- A rack battery pack of 56.4 kg hangs by its ears in front and runs in two rack rails at the rear. This piece, one on each side, is what runs in the rail.
- The rail's upper and lower grooves take a plate edge 2 mm thick and 72 mm high. The edge's middle plane stands 5 mm off the pack's side wall, and the grooves swallow 4 mm of it.
- The side wall is flat, with two M4 threads 32 mm apart, one above the other, centred on the groove height.
- Nothing may stand more than 6.5 mm off the wall, or it rubs on the rail.
- Load: a quarter of the weight, 138 N, downward, and sliding under that load at each installation.
- Available length along the rail: 60 mm.
- 16,000 a year, indoors.

The rail wants a thin edge held off the wall, and the screws want solid contact with the wall. One dished plate does both. It is 2 mm steel, 50 mm long and 72 mm high, with its middle embossed 4 mm inward until it lies on the wall.

The flat seat is 54 x 32 mm. The walls of the emboss slope at 45 degrees, which leaves a flat rim 5 mm wide all round, enough for grooves 4 mm deep. The rim occupies 4 to 6 mm off the wall.

Two 4.5 mm holes in the seat match the threads. An M4 pan head, 3.1 mm high, ends 5.1 mm off the wall, below the rim's outer face, so it can't touch the rail. Corners of 6 mm radius help the plate find the grooves.

At 16,000 a year a progressive die pays: emboss first, then pierce and blank, so the holes stay true to the formed shape. Tumbling takes the burr off the sliding edges before powder coating.

The part in OpenSCAD (millimetres):

```openscad
// Cleat. Its rim stands off the side and runs in the rail's grooves.

$fn = 96;

BOTH = [1, -1];
EAR_T = 2;
CLEAT = [50, 72];
CLEAT_OFF = 4;
CLEAT_SCREW_DZ = 16;
CLEAR_M4 = 4.5;

eps = 0.01;

// The emboss is widest at the sheet and narrows at 45 degrees to its floor.
// Its wide end runs on by eps, into the sheet or out of its face.
module raised() {
    floor_r = 4;
    corner = [(CLEAT[1] - 18) / 2 - floor_r, (CLEAT[0] - 18) / 2 - floor_r];

    translate([CLEAT_OFF, 0, 0])
        rotate([0, -90, 0])
            hull()
                for (sz = BOTH, sy = BOTH)
                    translate([sz * corner[0], sy * corner[1], -eps])
                        cylinder(
                            h = CLEAT_OFF + eps,
                            r1 = floor_r + CLEAT_OFF + eps,
                            r2 = floor_r
                        );
}

module sheet() {
    translate([CLEAT_OFF + EAR_T, 0, 0])
        rotate([0, -90, 0])
            linear_extrude(EAR_T)
                offset(r = 6) offset(delta = -6)
                    square([CLEAT[1], CLEAT[0]], center = true);
}

module cleat() {
    difference() {
        union() {
            sheet();
            raised();
        }
        translate([EAR_T, 0, 0]) raised();

        // Screw holes through the floor of the emboss
        for (s = BOTH)
            translate([-eps, 0, s * CLEAT_SCREW_DZ])
                rotate([0, 90, 0])
                    cylinder(h = EAR_T + 2 * eps, d = CLEAR_M4);
    }
}

cleat();
```
